- Hinged lid of a sighting compass: it guards the glass, is the front sight, and carries half of a folding ruler.
- Datum: hinge axis, lid shut; d = distance from the hinge, z up, y across.
- Hinge: 2.5 mm pin; 23.9 mm free between spring washers. Outside these stand the base's lugs, at y = 12.8 to 16 on either side, which reach 3.1 mm past the axis.
- Under it: a ring centred at d = 31, radius 25.6 up to z = 2.5, then 24.5 narrowing to 23.6 at z = 6.5; its top is at z = 7. A folded arm, 28 mm wide, has a lens up to z = 9.6.
- Sight: upright, the line of sight crosses it at d = 38, from an eye slit 65 mm away; 10° up and down. It holds a 0.4 mm wire and two light vials, 5 × 1.2 × 0.6 mm.
- Ruler: 60.6 mm, ticks every 2 mm (100 m at 1:50,000), flush with the base's half (top at z = −4) at 180°.
- Latch: a wire loop swings over from the rear. Its waist, 13 mm wide inside, stops at d = 61 with its underside at z = 13.4.
- Outdoors, non-magnetic; 100,000 a year.

Ticks, latch and sight all come out of one die if I cast the cover in A380 aluminium; only the pin hole is drilled before painting. The ceiling at z = 10.7 clears the lens by 1.1 mm, and the top is 1.8 mm thick.

The slot is 27 × 7 mm and runs from d = 23 to 50, which covers 10° either way. The wire lies in grooved studs beyond its ends, where resin can grip it, and the vials sit in line with it.

The rim lands on the ring's far side. Toward the hinge it rises by 0.5°, because a speck of paint there would be magnified at the nose and hold the lid open.

On the nose, a rib about 13.8 mm wide spreads the loop's waist by 0.4 mm a side. A pad round its foot stops 0.2 mm below the wire. The ruler's wing sits at z = 4, so that it comes level with the base when turned over.

CAD program (build123d, mm):

```python
"""Cover, shut. x = 31 - d: it starts at the ring's centre and runs toward the hinge. z is measured from the hinge axis."""

from math import radians, tan
from build123d import *

DRAFT = 1.5
RIB_DRAFT = 3
SHELL_DRAFT = 5
ROOT_R = 0.5
PLAY = 0.05
FIT = 0.1
DECK = 12
HINGE_X = 31
HINGE_Z = 16
LUG_R = 3
LUG_W = 3.2
LUG_Y = 12.8
WING_T, WING_Y, EDGE_Y, EDGE_DROP, EDGE_LIP = 1.5, 26.3, 30.8, 6.5, 1
RULE_L, TICK_PITCH, TICK_W, TICK_DEPTH = 60.6, 2, 0.5, 0.25
RULE_Y = WING_Y - 1
RULE_SECTION = [(RULE_Y, 0), (RULE_Y, -WING_T), (EDGE_Y - WING_T, -EDGE_DROP - EDGE_LIP), (EDGE_Y, -EDGE_DROP - EDGE_LIP), (EDGE_Y, -EDGE_DROP), (WING_Y, 0)]
RIM_Z, WING_Z, CEILING_Z, TOP_Z = 2.5, HINGE_Z - DECK, 10.7, 12.5
RIM_LAND, RIM_SLOPE = -20, 0.5  # the rim rises toward the hinge, so that it lands on the bezel's far side
COVER_R, RECESS_R, NOSE_X, NOSE_Y, NOSE_WALL, WING_NOTCH = 26.1, 24.7, -38.6, 10.8, 1.4, 4.7
BLEND_X, BLEND_Y, BLEND, BLEND_TURN = 17.5, 11, 8.7, 4
CATCH_X, CATCH_L, CATCH_W, CATCH_H = -32.2, 14, 2.5, 2.6  # spreads the loop's waist by 0.4 a side
REST_X, REST_L, REST_W, REST_H = -31.3, 7, 17, 0.7  # pad under the waist
SIGHT_X, SIGHT_L, SIGHT_W, SIGHT_MARK = -5.5, 27, 7, 0.8
WIRE_D, WIRE_L, STUD_PITCH, STUD_D, STUD_H = 0.4, 39, 33.5, 2.6, 0.6
LIGHT_PITCH = 47
VIAL_L, VIAL_W, VIAL_T = 5, 1.2, 0.6
DETENT_T = 0.25
PIN_HOLE = 2.6
WAVE_H = 0.6
KNUCKLE_Y = LUG_Y - DETENT_T - WAVE_H
HINGE_GRIP = 2 * (LUG_Y + LUG_W + PLAY)
ON_FLOOR = (Align.CENTER, Align.CENTER, Align.MIN)


def span(x0, x1, y0, y1, radius=0, mode=Mode.ADD):
    """A rectangle between two corners."""
    size = abs(x1 - x0), abs(y1 - y0)
    with Locations(((x0 + x1) / 2, (y0 + y1) / 2)):
        RectangleRounded(*size, radius, mode=mode) if radius else Rectangle(*size, mode=mode)


def drafted(outline, start, *ends, angle=DRAFT, mode=Mode.ADD):
    """Extrudes an outline from one height to others, narrowing by the draft."""
    for end in ends:
        prism = extrude(outline.sketch, abs(end - start), taper=angle, mode=Mode.PRIVATE)
        add(Pos(Z=start) * (prism if end > start else prism.mirror(Plane.XY)), mode=mode)


def vee_groove(start, end, width):
    """An engraved line along x."""
    with BuildPart() as groove:
        with BuildSketch(Plane.YZ.offset(start)):
            RegularPolygon(width / 2, 4)
        extrude(amount=end - start)
    return groove.part


def vial_seat():
    Box(VIAL_L + 0.2, VIAL_W + 0.2, 2 * VIAL_T, mode=Mode.SUBTRACT)


def lug_pair(inner, reach, *heights):
    """Makes two drafted lugs of the last sketch; they are true to size at reach from the parting."""
    with BuildSketch(mode=Mode.PRIVATE) as plan, GridLocations(0, 2 * inner + LUG_W, 1, 2):
        Rectangle(4 * HINGE_X, LUG_W + 2 * reach * tan(radians(DRAFT)))
    with BuildPart() as pair:
        drafted(plan, *heights)
    extrude(amount=WING_Y, both=True)
    add(pair.part, mode=Mode.INTERSECT)


def map_edge():
    """The sloping edge, ticked from the hinge, with longer ticks at 500 and 1,000 m. Its top is at z = 0."""
    with BuildPart() as edge:
        with BuildSketch(Plane.YZ.offset(HINGE_X)):
            Polygon(*RULE_SECTION, align=None)
        extrude(amount=-RULE_L)
        for every, share in (10, 1), (5, 0.85), (1, 0.7):
            y, z = EDGE_Y - share * (EDGE_Y - WING_Y) - TICK_DEPTH, (share - 1) * EDGE_DROP
            with BuildSketch(*[Plane.YZ.offset(HINGE_X - x) for x in range(0, int(RULE_L) + 1, every * TICK_PITCH)]):
                Polygon((y - 0.2, 1), (y, z), (EDGE_Y - TICK_DEPTH, -EDGE_DROP), (EDGE_Y + 1, -EDGE_DROP), (EDGE_Y + 1, 1), align=None)
            extrude(amount=TICK_W / 2, both=True, mode=Mode.SUBTRACT)
    return edge.part


def cover_room():
    """Recess for the bezel and pocket for the lens arm."""
    with BuildPart() as room:
        with BuildSketch(Plane.XY.offset(RIM_Z)):
            Circle(RECESS_R)
        extrude(amount=CEILING_Z - RIM_Z, taper=2 * SHELL_DRAFT)
        with BuildSketch(Plane.XY.offset(RIM_Z)):
            span(NOSE_X + NOSE_WALL, 0, NOSE_WALL - NOSE_Y, NOSE_Y - NOSE_WALL, 1.5)
        extrude(amount=CEILING_Z - RIM_Z, taper=SHELL_DRAFT)
        fillet(room.edges().group_by(Axis.Z)[-1], ROOT_R)
    return room.part


def cover_casting():
    rim = Plane(Pos(RIM_LAND, 0, RIM_Z) * Rot(Y=-RIM_SLOPE))
    with BuildPart() as cover:
        # Shell, and the nose with its sighting mark
        with BuildSketch(mode=Mode.PRIVATE) as shell:
            Circle(COVER_R)
            span(NOSE_X, 0, -NOSE_Y, NOSE_Y)
            fillet([v for v in shell.vertices() if v.X < 0], 2.4)
        drafted(shell, WING_Z, RIM_Z, TOP_Z, angle=SHELL_DRAFT)
        split(bisect_by=rim)
        fillet(cover.edges().group_by(Axis.Z)[-1], 1.5)
        add(Pos(NOSE_X, 0, WING_Z) * Rot(Y=SHELL_DRAFT - 90) * vee_groove(-WING_Z, TOP_Z, SIGHT_MARK), mode=Mode.SUBTRACT)
        # Wing, whose end meets the base's wing at 180 degrees; knuckles, and the web between them
        with BuildSketch(Plane.XY.offset(WING_Z)):
            span(HINGE_X - RULE_L, HINGE_X, NOSE_Y - 1, RULE_Y)
            span(HINGE_X - WING_NOTCH, HINGE_X, KNUCKLE_Y - 1, HINGE_GRIP / 2 + 1.5, mode=Mode.SUBTRACT)
            span(0, HINGE_X + LUG_R - 0.5, 1 - KNUCKLE_Y, KNUCKLE_Y - 1)
        extrude(amount=WING_T)
        add(map_edge().mirror(Plane.XY.offset(WING_Z / 2)))
        with BuildPart():
            with BuildSketch(Plane.XZ), Locations((HINGE_X, 0)):
                Polygon((-8.8, WING_Z), (0, -LUG_R / 2), (LUG_R, 0), (LUG_R + 0.2, WING_Z), (LUG_R, WING_Z + 2.5), (-9, WING_Z + 4), align=None)
                Circle(LUG_R)
            lug_pair(KNUCKLE_Y - LUG_W, WING_Z, WING_Z, -LUG_R - 1, TOP_Z)
        roots = cover.edges().filter_by(GeomType.CIRCLE).filter_by_position(Axis.Z, WING_Z - PLAY, WING_Z + WING_T + PLAY)
        fillet([e for e in roots if e.length > 10 and e.center().Y > -1], ROOT_R)
        with BuildSketch(mode=Mode.PRIVATE) as blends, Locations(*[Pos(BLEND_X, side * BLEND_Y) * Rot(Z=side * BLEND_TURN) for side in (1, -1)]):
            RegularPolygon(BLEND, 4)
        with BuildPart():
            drafted(blends, WING_Z, RIM_Z, WING_Z + 3, angle=SHELL_DRAFT)
            split(bisect_by=rim)
        # The thumb loop's waist springs past the catch and comes to lie over the pad
        with BuildSketch(mode=Mode.PRIVATE) as catch, Locations((CATCH_X, 0)):
            SlotOverall(CATCH_L, CATCH_W, rotation=90)
        drafted(catch, TOP_Z, TOP_Z + CATCH_H, angle=RIB_DRAFT)
        fillet(cover.edges().group_by(Axis.Z)[-1], ROOT_R)
        with BuildSketch(mode=Mode.PRIVATE) as rest, Locations((REST_X, 0)):
            RectangleRounded(REST_L, REST_W, 1)
        drafted(rest, TOP_Z, TOP_Z + REST_H, angle=2 * SHELL_DRAFT)
        add(cover_room(), mode=Mode.SUBTRACT)
        # Sight slot, grooved studs for the wire and seats for two lights
        with BuildSketch(Plane.XY.offset(CEILING_Z)), Locations((SIGHT_X, 0)):
            SlotOverall(SIGHT_L, SIGHT_W)
        extrude(amount=TOP_Z - CEILING_Z, taper=SHELL_DRAFT, mode=Mode.SUBTRACT)
        with Locations(Pos(SIGHT_X, 0, CEILING_Z) * Rot(X=180)):
            with GridLocations(STUD_PITCH, 0, 2, 1):
                Cone(STUD_D / 2, STUD_D / 2 - 0.1, STUD_H, align=ON_FLOOR)
            Box(WIRE_L, WIRE_D + 2 * FIT, STUD_H, align=ON_FLOOR, mode=Mode.SUBTRACT)
            with GridLocations(LIGHT_PITCH, 0, 2, 1):
                vial_seat()
    return cover.part


with BuildPart() as cover:
    add(cover_casting())
    with Locations(Pos(X=HINGE_X) * Rot(X=90)):
        Hole(PIN_HOLE / 2)

result = cover.part
```
